- Driven arm of a gripper finger. Datum: its pivot A; x runs to the knuckle B, 31.75 mm away.
- At A: an 8 mm fixed shaft in two bushes, 10 mm outside, with 1 mm flanges, in a housing slot 11.1 mm wide.
- Toothed sector: turns with the crank about A. Its web is 4 mm thick, its hub radius 8.5 mm, and a 4 mm pin ties it 12 mm from A, at 167.1° from x.
- At B: a 5 mm pin in two bushes, 7 mm outside, with 1 mm flanges, in the outer link's fork, 11.2 mm wide.
- Outer link: when the finger is straight, a flat in its fork rests on the crank 5.7 mm from B, facing 42.7° from x. It then curls away by 35°.
- An M3 locking screw can enter at (22.7, 4.2).
- Torque: 30 N m at worst, with one finger taking the whole drive.
- 1,600 a year.

With 1 mm flanges and 0.05 mm play a side, the 11.1 mm slot leaves a crank 9 mm thick. It has to carry 30 N m through a narrow neck, so I choose 7075-T6, milled.

It is weakest where the sector's slot ends, 8.7 mm from A: two cheeks, together 4.95 mm thick and 12 mm high. If the whole torque bent them, the stress would be 30,000 / (4.95 × 12² / 6) = 253 MPa, well inside this alloy.

Behind the neck the crank is a fork with a 4.05 mm slot, and the sector's web sits in it. The tie pin sees 30 / 0.012 = 2.5 kN, in double shear over both cheeks: 99 MPa.

The nose at B has a long flat for the outer link to rest on. Beyond it the heel is cut back to leave 41° free, so the 35° curl never ends on the crank. The locking screw's hole goes right through.

CAD program (CadQuery, mm):

```python
"""Crank."""

import math
import cadquery as cq


def polar(length, angle):
    return cq.Vector(length * math.cos(math.radians(angle)), length * math.sin(math.radians(angle)))


def heading(v):
    return math.degrees(math.atan2(v.y, v.x))


PIVOT_A = cq.Vector(30.6, 57.9)  # crank axis
CRANK_L, OUTER_L, INNER_L = 31.75, 87.3, 100
SPREAD = 41.5  # lean of the inner link when open
CLOSE = 44.3  # crank travel until the pads meet
CURL_ROOM = 41
PIVOT_C = PIVOT_A + polar(INNER_L, 90 - SPREAD)
CRANK_ANGLE = 90 - SPREAD - math.degrees(math.acos((CRANK_L**2 + INNER_L**2 - OUTER_L**2) / (2 * CRANK_L * INNER_L)))
PIVOT_B = PIVOT_A + polar(CRANK_L, CRANK_ANGLE)
OUTER_ANGLE = heading(PIVOT_C - PIVOT_B)
ELBOW = OUTER_ANGLE - CRANK_ANGLE
LEAD_IN = 0.3
SEAT = 0.02  # interference of gears, dowels and tip pins, and the play of a pin in a piece that comes off
END_PLAY = 0.05
BUSH_OD = 7
HUB_BUSH_OD = 10
WEB_T = 4
HUB_R = 8.5
SECTOR_ANGLE = 180 - CLOSE / 2
DRIVE_PIN, DRIVE_PIN_R = (4, 8), 12
CRANK_T, CRANK_TAIL_R, CRANK_FORK_X = 9, 4.5, HUB_R + 0.2
CRANK_COVES = (12.6, -11.2, -6), (12.6, 10.8, -6)
CRANK_TIP = (24.9, 12.2, 0.8)
STOP_TILT, STOP_R = 33, 5.7  # the flat roof of the outer link's fork, which rests on the crank when the finger is straight
LOCK_AT = cq.Vector(1.8, 9.8)


def belt(wheels):
    """An outline that runs anticlockwise on tangents round circles (x, y, r); r < 0 is a hollow, 0 a sharp corner."""
    runs = []
    for (x0, y0, r0), (x1, y1, r1) in zip(wheels, wheels[1:] + wheels[:1]):
        way = math.atan2(y1 - y0, x1 - x0) - math.asin((r1 - r0) / math.hypot(x1 - x0, y1 - y0))
        out = cq.Vector(math.sin(way), -math.cos(way))
        runs.append((cq.Vector(x0, y0) + out * r0, cq.Vector(x1, y1) + out * r1, r1))
    outline = cq.Workplane("XY").moveTo(runs[0][0].x, runs[0][0].y)
    for (_, end, r), (onward, _, _) in zip(runs, runs[1:] + runs[:1]):
        outline = outline.lineTo(end.x, end.y)
        if r:
            outline = outline.tangentArcPoint((onward.x, onward.y), relative=False)
    return outline.close()


def wheel(at, r):
    return (at.x, at.y, r)


def pivot_hole(x, y, d, half):
    """The cutter for a reamed hole through a plate or fork, led in from both sides."""
    r = d / 2
    return (
        cq.Workplane("XZ", origin=(x, y, 0))
        .polyline([(0, -half), (r + LEAD_IN, -half), (r, LEAD_IN - half),
                   (r, half - LEAD_IN), (r + LEAD_IN, half), (0, half)])
        .close()
        .revolve(360, (0, 0), (0, 1))
    )


DRIVE_PIN_AT = polar(DRIVE_PIN_R, SECTOR_ANGLE - CRANK_ANGLE)
CRANK_LOCK_AT = cq.Vector(CRANK_L, 0) + polar(LOCK_AT.x, ELBOW) + polar(LOCK_AT.y, ELBOW + 90)


def crank_outline():
    """The outer link rests on the nose's long flat when straight; curled, it stays clear of the heel."""
    straight, knuckle, nose, heel = ELBOW - STOP_TILT, cq.Vector(CRANK_L, 0), 8, 2.5
    curled, hub = straight - CURL_ROOM, (0, 0, HUB_R)
    return belt([wheel(DRIVE_PIN_AT, CRANK_TAIL_R), hub, CRANK_COVES[0],
                 wheel(knuckle + polar(STOP_R - heel, curled) + polar(3, curled - 90), heel),
                 wheel(knuckle + polar((STOP_R - nose) / math.cos(math.radians(CURL_ROOM / 2)), straight - CURL_ROOM / 2), nose),
                 wheel(knuckle + polar(STOP_R - 1, straight) + polar(11, straight + 90), 1), CRANK_TIP, CRANK_COVES[1], hub])


crank = (
    crank_outline()
    .extrude(CRANK_T / 2, both=True)
    .cut(cq.Workplane("XY").box(40, 40, WEB_T + END_PLAY).translate((CRANK_FORK_X - 20, 0, 0)))
    .cut(pivot_hole(0, 0, HUB_BUSH_OD, CRANK_T / 2))
    .cut(pivot_hole(CRANK_L, 0, BUSH_OD, CRANK_T / 2))
    .cut(pivot_hole(DRIVE_PIN_AT.x, DRIVE_PIN_AT.y, DRIVE_PIN[0] - SEAT, CRANK_T / 2))
    .cut(cq.Workplane("XY").center(CRANK_LOCK_AT.x, CRANK_LOCK_AT.y).circle(3 / 2).extrude(CRANK_T, both=True))
)

result = crank
```
